Design the housing round our planetary stage; it bolts to the customer's machine and takes the gears' reaction. Stations run rearward in mm from the mounting face, x and y from the axis.

- Machine: four M10 on a 165 mm circle at 45°, tightened from our side.
- Front insert, set along the axis by its thread: 122 mm land to 5, M120 x 1.5 to 17, 116 mm skirt with O-ring to 30. An M5 screw from above locks it at 20.
- Three planets, 31 to 63: 72-tooth internal gear, module 1.5, 20°, 0.06 mm play.
- Rear block: face at 79, 116 mm sealed spigot 11 deep, four M8 on the same circle, tightened from our side, 6 mm dowel standing 8 proud at (62, 25).

Peak ring torque is 580 Nm. Oil inside, hosing outside, 400 a year.

At peak each planet pushes on the ring with 580 / 0.054 / 3 = 3.6 kN. I cut the teeth straight into a 42CrMo4 body, so no joint between ring and housing has to carry that torque, and harden them by induction. The body is milled to 142 mm square from 150 mm square bar. The bores on both sides of the ring are 116 mm, wider than its 111.8 mm roots, so the broach runs clear.

Both screw sets need room for heads and keys. Each corner is therefore scooped to 70.5 mm from the axis between stations 13 and 70, which leaves 14.6 mm of steel behind the tooth roots and flanges of 13 and 9 mm.

A 121 mm relief surrounds the lock screw's hole, so the insert's O-ring passes without touching its edge. The block's spigot does the centring; its dowel enters a slot with 1 mm of radial travel and only sets the angle.

The model, in CadQuery:

```python
"""Gear housing."""

import math
import cadquery as cq


def polar(radius, angle):
    return radius * math.cos(math.radians(angle)), radius * math.sin(math.radians(angle))


SLIP = 0.04
EDGE, MOUTH = 0.5, 0.3  # chamfers of outlines and of holes
LEAD = (1.5, 0.5)  # lead-in for seals and press fits: along, across
DOWEL_D, DOWEL_L = 6, 16  # ISO 2338
GEAR_W, GEAR_CORNER_D, GEAR_L, GEAR_BOLTS_D = 142, 188, 79, 165
WAIST_FROM, WAIST_TO, WAIST_W, WAIST_R = 13, 70, 141, 1.5  # an ISO 7089 M10 washer lies flat beside the fillet
MODULE = 1.5
PRESSURE_ANGLE = 20
SUN_TEETH = 18
PLANET_TEETH = 27
RING_TEETH = SUN_TEETH + 2 * PLANET_TEETH
BACKLASH = 0.06  # in each mesh, 6 arcminutes at the output and 2 more from the needles; the least for teeth that are not ground after hardening
ROOT_R = 0.35 * MODULE
RING_TIP_D = MODULE * (RING_TEETH - 2)
S_GEARS, GEAR_FACE = 31, 32
S_GEARS_END = S_GEARS + GEAR_FACE
NOSE_GAP, NOSE_LAND_D, NOSE_LAND_L = 0.5, 122, 6
GEAR_BORE = 116
NOSE_THREAD = 120
NOSE_THREAD_END = 17
LOCK_SCREW_AT = 20
S_SEAL_BORE = 23.5
GEAR_INSIDE = [  # (r, z) from front to rear, closed along the axis
    (0, 0),
    (NOSE_LAND_D / 2 + EDGE, 0),
    (NOSE_LAND_D / 2, EDGE),
    (NOSE_LAND_D / 2, NOSE_LAND_L),
    (NOSE_THREAD / 2, NOSE_LAND_L),
    (NOSE_THREAD / 2, S_SEAL_BORE),
    (GEAR_BORE / 2 + LEAD[1], S_SEAL_BORE),
    (GEAR_BORE / 2, S_SEAL_BORE + LEAD[0]),
    (GEAR_BORE / 2, S_GEARS),
    (RING_TIP_D / 2 + EDGE, S_GEARS),
    (RING_TIP_D / 2, S_GEARS + EDGE),
    (RING_TIP_D / 2, S_GEARS_END - EDGE),
    (RING_TIP_D / 2 + EDGE, S_GEARS_END),
    (GEAR_BORE / 2, S_GEARS_END),
    (GEAR_BORE / 2, GEAR_L - LEAD[0]),
    (GEAR_BORE / 2 + LEAD[1], GEAR_L),
    (0, GEAR_L),
]
GEAR_RELIEF = (NOSE_THREAD + 1, NOSE_THREAD_END - NOSE_GAP, S_SEAL_BORE)  # the lock screw's hole opens here, 2 clear of the passing O-ring
MOUNTING_HOLE_D = 11  # 142 mm gearhead face: M10 on a 165 circle; its 130 pilot is on the front insert
GEAR_SCREW_HOLE_D = 9
GEAR_DOWEL_AT, GEAR_DOWEL_DEPTH = (62, 25), DOWEL_L / 2 + 0.5
DOWEL_SLOT = (1, DOWEL_D + SLIP)  # radial travel, width: the block's spigot centres it, and its dowel only clocks it
LOCK_SCREW_D, LOCK_SCREW_DEPTH = 5, (GEAR_W - GEAR_RELIEF[0]) / 2 + 0.5


def square_body(width, corner_d, length):
    """A square whose corners are turned off."""
    return (
        cq.Workplane("XY")
        .rect(width, width)
        .extrude(length)
        .intersect(cq.Workplane("XY").circle(corner_d / 2).extrude(length))
        .faces("|Z")
        .edges()
        .chamfer(EDGE)
    )


def flank(teeth, outer, inner, thinner):
    """(radius, half angle) up one involute flank, from the inner radius or the base circle to the outer radius."""
    pitch_r, alpha = MODULE * teeth / 2, math.radians(PRESSURE_ANGLE)
    base = pitch_r * math.cos(alpha)

    def involute(r):
        return math.sqrt(max(r * r / base ** 2 - 1, 0)) - math.acos(min(base / r, 1))

    start = max(base, inner)
    radii = [start + (outer - start) * (k / 5) ** 1.5 for k in range(6)]
    return [(r, math.degrees((math.pi * MODULE / 2 - thinner) / 2 / pitch_r + involute(pitch_r) - involute(r))) for r in radii]


def ring_gaps():
    """The room inside the ring gear's teeth, with a gap on +x and rounded roots."""
    outer, root = MODULE * (RING_TEETH / 2 + 1.25), MODULE * (RING_TEETH / 2 - 1.1)
    base = MODULE * RING_TEETH / 2 * math.cos(math.radians(PRESSURE_ANGLE))
    step = 360 / RING_TEETH

    # the rounding's centre lies on an involute ROOT_R inside the flank
    centre_r = outer - ROOT_R
    centre_a = flank(RING_TEETH, centre_r, root, -BACKLASH / 2)[-1][1] - math.degrees(ROOT_R / base)
    flank_end = math.hypot(base, math.sqrt(centre_r ** 2 - base ** 2) + ROOT_R)
    side = flank(RING_TEETH, flank_end, root, -BACKLASH / 2)
    foot = side[0][1]

    # halfway round the rounding, as radius and half angle
    cx, cy = polar(centre_r, centre_a)
    fx, fy = polar(*side[-1])
    middle = (centre_a + math.degrees(math.atan2(fy - cy, fx - cx))) / 2
    dx, dy = polar(ROOT_R, middle)
    mid_r, mid_a = math.hypot(cx + dx, cy + dy), math.degrees(math.atan2(cy + dy, cx + dx))

    outline = cq.Workplane("XY", origin=(0, 0, S_GEARS - 1)).moveTo(*polar(root, -foot))
    for k in range(RING_TEETH):
        a = k * step
        outline = (
            outline
            .spline([polar(r, a - half) for r, half in side[1:]], includeCurrent=True)
            .threePointArc(polar(mid_r, a - mid_a), polar(outer, a - centre_a))
            .threePointArc(polar(outer, a), polar(outer, a + centre_a))
            .threePointArc(polar(mid_r, a + mid_a), polar(flank_end, a + side[-1][1]))
            .spline([polar(r, a + half) for r, half in side[-2::-1]], includeCurrent=True)
            .threePointArc(polar(root, a + step / 2), polar(root, a + step - foot))
        )
    return outline.close().extrude(GEAR_FACE + 2)


def scoop():
    """The scoop in each corner of the gear housing, which lets a key reach the screws."""
    return (
        cq.Workplane("XY")
        .box(GEAR_W / 2, GEAR_W, WAIST_TO - WAIST_FROM, centered=(False, True, False))
        .edges("|Y")
        .fillet(WAIST_R)
        .translate((WAIST_W / 2, 0, WAIST_FROM))
    )


def dowel_slot():
    """The slot for the block's dowel, in the gear housing's rear face."""
    x, y = GEAR_DOWEL_AT
    travel, width = DOWEL_SLOT
    return (
        cq.Workplane("XY", origin=(x, y, GEAR_L))
        .slot2D(travel + width, width, math.degrees(math.atan2(y, x)))
        .extrude(-GEAR_DOWEL_DEPTH)
    )


piece = square_body(GEAR_W, GEAR_CORNER_D, GEAR_L)
for k in range(4):
    piece = piece.cut(scoop().rotate((0, 0, 0), (0, 0, 1), 45 + 90 * k))

bore = cq.Workplane("XZ").polyline(GEAR_INSIDE).close().revolve(360, (0, 0), (0, 1))
relief_d, relief_from, relief_to = GEAR_RELIEF
relief = (
    cq.Workplane("XY", origin=(0, 0, relief_from))
    .circle(relief_d / 2)
    .circle(relief_d / 2 - 5)
    .extrude(relief_to - relief_from)
)
piece = piece.cut(bore).cut(relief)

piece = (
    piece
    .copyWorkplane(cq.Workplane("XY", origin=(0, 0, WAIST_FROM)))
    .polarArray(GEAR_BOLTS_D / 2, 45, 360, 4)
    .hole(MOUNTING_HOLE_D, WAIST_FROM)
    .copyWorkplane(cq.Workplane("XY", origin=(0, 0, GEAR_L)))
    .polarArray(GEAR_BOLTS_D / 2, 45, 360, 4)
    .hole(GEAR_SCREW_HOLE_D, GEAR_L - WAIST_TO)
)

x, y = GEAR_DOWEL_AT
piece = (
    piece
    .cut(dowel_slot())
    .edges(cq.selectors.BoxSelector((x - 4, y - 4, GEAR_L - 0.1), (x + 4, y + 4, GEAR_L + 0.1)))
    .chamfer(MOUTH)
)

piece = (
    piece
    .copyWorkplane(cq.Workplane("ZX", origin=(0, GEAR_W / 2, 0)))
    .pushPoints([(LOCK_SCREW_AT, 0)])
    .cskHole(LOCK_SCREW_D, LOCK_SCREW_D + 2 * MOUTH, 90, LOCK_SCREW_DEPTH)
)

result = piece.cut(ring_gaps())
```
